A service technician must be able to draw a robot's battery out at the rear and lift it off. The pack measures 170 × 260 × 115 mm and weighs 9.5 kg; with its end stops it needs 311 mm of floor. It travels in a tunnel 179 mm wide and 119.5 mm high that stands on a flat steel plate; under the pack the plate has a window of 120 × 260 mm, which the drawer must close. Take the tunnel's rear flange face as datum: the tunnel runs 397 mm forward from it, the pack's middle lies 210 mm forward, and the plate's edge is 37 mm behind. Two M4 threads in the flange are 196 mm apart, 25 mm above the plate. Two catch screws stand 2.5 mm into the tunnel, 12 mm forward and 72 mm up. A bow handle with M4 threads 96 mm apart needs a seat; 40 mm behind the datum a door closes the rear wall's opening, 216 mm wide and 168 mm high. 200 a year.

Drawn out, the drawer must carry the pack beyond the plate's edge without rails. I fold it from 1.5 mm galvanised steel, 178 mm wide, so it has 0.5 mm a side in the tunnel. Its sides are 30 mm high and pass under the catch screws. Between plain sides the pack wouldn't clear them: with 2.5 mm a side in the drawer, its side could stand 85 + 2.5 + 0.5 = 88 mm from the middle, and the screws' tips stand at 87 mm. So each side has two dimples beside the pack, 200 mm apart, pressed 2 mm inward before the sheet is folded. They leave the pack 0.5 mm a side, which keeps it within 85 + 0.5 + 0.5 = 86 mm there, and within 86.2 mm at its ends if it stands askew.

At the inner end the drawer's sides rise to 119 mm over a length of 20 mm. This tail does two jobs: it meets the catch screws after about 360 mm, and it bears up against the tunnel's roof. The pack's weight then acts 113 mm outside the plate's edge, and that of the drawer with its stops and handle, 14 N, about 140 mm outside. The tail holds them down with (93 × 113 + 14 × 140) / 72 = 173 N. At the edge the folded section sees about 16 MPa.

The back is 42 mm high, with ears 208 mm across that lie on the flange and take its two screws, and with two holes for the handle.

The part in CadQuery (millimetres):

```python
"""Battery drawer, closed, in the robot's coordinates: forward is -y, the tunnel's rear flange face lies at y = 190 and the plate's top at z = 78."""

import cadquery as cq

SHEET = 1.5
CLEAR = {3: 3.4, 4: 4.5, 5: 5.5, 6: 6.6}
FLOOR_T = 6
Z_FLOOR = 72  # underside of the steel plate, above the ground
Z_BAY = Z_FLOOR + FLOOR_T
BATTERY = (170, 260, 115)
BATTERY_Y = -20  # the pack's middle
BATTERY_PLAY = 3
Z_BATTERY = Z_BAY + SHEET
Z_COVER = Z_BATTERY + BATTERY[2] + BATTERY_PLAY  # underside of the tunnel's roof
COVER_HALF = 89.5
COVER_FRONT = -207
COVER_REAR = 190
DRAWER_PLAY, DRAWER_LIP, DRAWER_TAIL, DRAWER_BACK, DRAWER_EAR = 0.5, 30, 20, 42, 104
DRAWER_SCREW_X = 98
DRAWER_SCREW_Z = 103
HANDLE_SPAN = 96
HANDLE_Z = 110
DIMPLE, DIMPLE_SPAN, DIMPLE_Z = (8, 4, 2), 200, 17  # radii at foot and top, height; DIMPLE_Z: above the plate

DRAWER_SCREWS = [(k * DRAWER_SCREW_X, DRAWER_SCREW_Z) for k in (-1, 1)]
HANDLE_SCREWS = [(k * HANDLE_SPAN / 2, HANDLE_Z) for k in (-1, 1)]

side, front, back = COVER_HALF - DRAWER_PLAY, COVER_FRONT + 2, COVER_REAR + SHEET


def channel(rim, length):
    """Folded floor and sides, from the drawer's front edge backwards."""
    return (
        cq.Workplane("XZ", origin=(0, front, 0))
        .moveTo(-side, rim)
        .vLineTo(Z_BAY + 2 * SHEET)
        .tangentArcPoint((2 * SHEET, -2 * SHEET))
        .hLineTo(side - 2 * SHEET)
        .tangentArcPoint((2 * SHEET, 2 * SHEET))
        .vLineTo(rim)
        .hLine(-SHEET)
        .vLineTo(Z_BAY + 2 * SHEET)
        .tangentArcPoint((-SHEET, -SHEET))
        .hLineTo(-side + 2 * SHEET)
        .tangentArcPoint((-SHEET, SHEET))
        .vLineTo(rim)
        .close()
        .extrude(-length)
    )


back_fold = (
    cq.Workplane("YZ")
    .moveTo(back - 10, Z_BAY)
    .hLineTo(back - 2 * SHEET)
    .tangentArcPoint((2 * SHEET, 2 * SHEET))
    .vLineTo(Z_BAY + DRAWER_BACK)
    .hLine(-SHEET)
    .vLineTo(Z_BAY + 2 * SHEET)
    .tangentArcPoint((-SHEET, -SHEET))
    .hLineTo(back - 10)
    .close()
    .extrude(side - 3 * SHEET, both=True)
)

ears = (
    cq.Workplane("XZ", origin=(0, back, 0))
    .center(0, Z_BAY + DRAWER_BACK - (DRAWER_BACK - 8) / 2)
    .rect(2 * DRAWER_EAR, DRAWER_BACK - 8)
    .extrude(SHEET)
    .edges("|Y")
    .fillet(3)
)

drawer = (
    channel(Z_BAY + DRAWER_LIP, COVER_REAR - 4 - front)
    .union(channel(Z_COVER - DRAWER_PLAY, DRAWER_TAIL))
    .union(back_fold)
    .union(ears)
)

for s in (-1, 1):  # dimples in the sides keep the pack clear of the catch screws
    for k in (-1, 1):
        y, z = BATTERY_Y + k * DIMPLE_SPAN / 2, Z_BAY + DIMPLE_Z
        inward = cq.Vector(-s, 0, 0)
        drawer = drawer.union(
            cq.Workplane(obj=cq.Solid.makeCone(*DIMPLE, cq.Vector(s * (side - SHEET), y, z), inward))
        ).cut(
            cq.Workplane(obj=cq.Solid.makeCone(*DIMPLE, cq.Vector(s * side, y, z), inward))
        )

screw_holes = (
    cq.Workplane("XZ", origin=(0, back, 0))
    .pushPoints(DRAWER_SCREWS + HANDLE_SCREWS)
    .circle(CLEAR[4] / 2)
    .extrude(2)
)

result = drawer.cut(screw_holes)
```
